- Joins a robot's crank to its push rod and lets the rod swing. The pin turns with the crank.
- Datum: middle of the rod's boss, along the pin.
- Crank: 60 mm bore from 46 to 143 mm, on one side only.
- Rod: two tapered roller bearings, 50 mm bore, outer faces at +32 and -32 mm.
- A seal with a 60 mm lip runs on the pin from 33 to 41 mm.
- Beyond -32 mm, a loose sleeve with a 50 mm bore reaches to an end cap at -45 mm. A shim of about 0.5 mm between pin and cap sets the bearings' preload.
- Both caps have two screw holes for M8 into the pin, 14 mm either side of the axis. The crank's cap bears on the face at 143 mm, and two more M8, 43 mm either side of the axis, hold it to the crank.
- Load: up to 32 kN at the datum, from a drive that reverses.
- Grease inside, card dust outside. 200 a year.

The pin is a cantilever out of the crank, a bearing seat and a seal's track at once, so it is turned from 42CrMo4, hardened and tempered, then ground. That alone leaves about 30 HRC, too soft for a lip with card dust outside, which wants 55 HRC. So before grinding, the pin is also induction-hardened to 55 HRC from 25 to 55 mm, which takes in the step, the lip's track and the mouth of the crank's bore.

Its head is 60.045 mm across, for a bore of 60.00, and runs from 143 to 32 mm. It sits in the crank's bore, gives the lip its track, and ends in the shoulder that the first bearing rests on. One ground diameter does all three. A head that slides in, with 0.04 mm of play, would rock under 32 kN that reverses, and wear the bore. So each head is ground 0.04 to 0.05 mm over the bore that it goes into. At the bore's mouth the load takes up to some 35 MPa off one side of the pin; 0.04 mm presses with about 40, so no gap opens. The crank's end, warmed by 120 degrees, opens by 0.08 mm to take the pin. The 50 mm journal carries both bearings and the sleeve.

The weakest place is the step at 32 mm: 32 kN x 0.032 m = 1,020 Nm, which bends a 50 mm journal to about 83 MPa. A sharp inner corner there can't be ground, and a reversing load can start a crack in it. So the step has a radius of 0.8 mm, which clears the bearing's 1 mm corner. The peak is about 2.4 x 83 = 200 MPa, against some 320 MPa that this steel bears in reversed bending. The bore's mouth comes close behind: 32 kN x 0.046 m = 1,470 Nm bends the 60 mm head to 69 MPa, and the edge of a press fit makes that about 2.7 x 69 = 190 MPa.

The journal stops at -44.5 mm, 0.5 mm short of the cap. The cap therefore presses on sleeve and bearing before it meets the shim, and the shim's thickness sets the preload. Each end has two M8 threads. Two screws off centre also key the pin to its cap, so it cannot creep round in the crank.

The model, in FreeCAD:

```python
"""Crank pin, of 42CrMo4, induction-hardened to 55 HRC from z = 25 to 55 before it is ground."""

import math
import FreeCAD as App
import Part
from FreeCAD import Vector

UP, DOWN = Vector(0, 0, 1), Vector(0, 0, -1)
PITCH = {3: 0.5, 4: 0.7, 5: 0.8, 6: 1, 8: 1.25, 10: 1.5, 12: 1.75, 16: 2}  # ISO 261 coarse


def level(points, z):
    return [Vector(x, y, z) for x, y in points]


HEAD_TIGHT = 0.045  # on the diameter of the head, which is shrunk into the crank: each is ground 0.04 to 0.05 over its bore
STEP_R = 0.8  # in the inner corner of the step; clears the bearing's corner of 1
PIVOT_BEARING, PIVOT_SEAL, PIVOT_SPAN = (50, 80, 20), (60, 80, 8), 32  # 32010
CRANK_FACE = 143
PRELOAD_GAP = 0.5  # a pin ends so far short of its cap; at the tapered rollers a shim fills it, picked in steps of 0.05 to set the preload
CRANK_PIN_END = 45
PIN_SCREWS = [(-14, 0), (14, 0)]


def pin_profile(bearing, seal, near, span, far):
    """A headed pin from z = near to PRELOAD_GAP short of z = -far; the head is the near seal's track and the near bearing's shoulder."""
    head, journal, tip = (seal[0] + HEAD_TIGHT) / 2, bearing[0] / 2, PRELOAD_GAP - far
    return [(0, tip), (journal, tip, 1), (journal, span), (head, span, 1), (head, near, 0.5), (0, near)]


def chamfered(profile):
    """The corners of a turned profile, with its chamfers cut."""
    points = []
    for before, (r, z, *edge), after in zip(profile[-1:] + profile, profile, profile[1:] + profile[:1]):
        for other in (before, after) if edge else ():
            share = edge[0] / math.dist((r, z), other[:2])
            points.append((r + (other[0] - r) * share, z + (other[1] - z) * share))
        points += [] if edge else [(r, z)]
    return points


def turn(profile):
    """Revolves a profile about an upright axis."""
    points = [Vector(r, 0, z) for r, z in chamfered(profile)]
    half = Part.Face(Part.makePolygon(points + points[:1]))
    return half.revolve(Vector(0, 0, 0), UP, 360)


def blind_taps(size, mouths, along):
    """Blind threads, drawn at the major diameter; each has three pitches of core hole under it."""
    depth, pitch = 2 * size + 2, PITCH[size]
    tools = []
    for p in mouths:
        tools.append(Part.makeCylinder(size / 2, depth, p, along))
        tools.append(Part.makeCylinder((size - pitch) / 2, depth + 3 * pitch, p, along))
    return tools


profile = pin_profile(PIVOT_BEARING, PIVOT_SEAL, CRANK_FACE, PIVOT_SPAN, CRANK_PIN_END)
holes = blind_taps(8, level(PIN_SCREWS, CRANK_FACE), DOWN) + blind_taps(8, level(PIN_SCREWS, PRELOAD_GAP - CRANK_PIN_END), UP)

part = turn(profile)
step = [
    e
    for e in part.Edges
    if isinstance(e.Curve, Part.Circle)
    and abs(e.Curve.Radius - PIVOT_BEARING[0] / 2) < 1e-4
    and abs(e.Curve.Center.z - PIVOT_SPAN) < 1e-4
]
part = part.makeFillet(STEP_R, step)
for hole in holes:
    part = part.cut(hole)

result = part
Part.show(result)
```
